This is the short horizontal pipe where hot oil enters a transformer radiator. Eight per transformer, 1,600 a year.

Measure along its axis from the end that is welded to the mounting flange, whose bore is 80 mm. Two cooling panels hang below, centred at 80 and 125 mm. Each is 19 mm thick at the pipe, is shaped to fit an 88.9 mm tube, and needs a slot of about 700 mm² for its oil. Above, a riser of 88.9 mm tube with a 3.2 mm wall goes straight up at 100 mm and feeds the rest of the radiator. The far end is closed by a 5 mm disc. A longer panel passes beyond it, with its face at 164 mm.

The joints are all welded. Oil at 0.6 bar and 100 °C; outdoors.

Panels and riser both call for 88.9 tube, so I saw the header from the same 3.2 mm wall steel. Hoop stress at 0.06 N/mm² is 0.06 × 41 / 3.2 = 0.8 MPa.

Two tubes of equal size that cross at right angles meet in two flat planes. The opening for the riser is therefore a plain 90° vee, cut from above with its point on the axis at 100. No curved saddle has to be profiled, and the riser's foot needs only two mitres.

The vee is 89 wide at the top of the tube and ends at 144.5. A length of 150 leaves 5.5 mm of whole ring for the closing disc's weld, and the disc's face at 155 still clears the next panel.

Underneath are two slots, 60 across and 12 along, at 80 and 125. Each opens about 690 mm², and its 12 mm lies well inside the panel's 19.

The model, in CadQuery:

```python
"""Neck header."""

import cadquery as cq

DN80 = 88.9
PIPE_WALL = 3.2
RAD_FLANGE_T = 15
PANEL_PITCH = 45
PANEL_FIRST = 95
SHORT_PANELS = 2
SHORT_XS = [PANEL_FIRST + k * PANEL_PITCH for k in range(SHORT_PANELS)]
NECK_END = 165
RISER_X = 115
HEADER_SLOT = (60, 12)


def header(origin, start, end, panel_xs):
    """Header tube along z, bay by bay, with a slot toward each panel on the -y side."""
    stations = [start, *(x - PANEL_PITCH / 2 for x in panel_xs), panel_xs[-1] + PANEL_PITCH / 2, end]
    tube = cq.Workplane("XY")
    for a, b in zip(stations, stations[1:]):
        bay = (
            cq.Workplane("XY", origin=(0, 0, a - origin))
            .circle(DN80 / 2)
            .circle(DN80 / 2 - PIPE_WALL)
            .extrude(b - a)
        )
        tube = tube.union(bay, clean=False)
    slots = (
        cq.Workplane("XZ")
        .pushPoints([(0, x - origin) for x in panel_xs])
        .slot2D(*HEADER_SLOT)
        .extrude(DN80)
    )
    return tube.cut(slots, clean=False)


notch = RISER_X - RAD_FLANGE_T
notch_cutter = (
    cq.Workplane("YZ")
    .polyline([(0, notch), (DN80, notch - DN80), (DN80, notch + DN80)])
    .close()
    .extrude(DN80, both=True)
)

# The bays stay separate faces, so nothing is cleaned
result = header(RAD_FLANGE_T, RAD_FLANGE_T, NECK_END, SHORT_XS).cut(notch_cutter, clean=False)
```
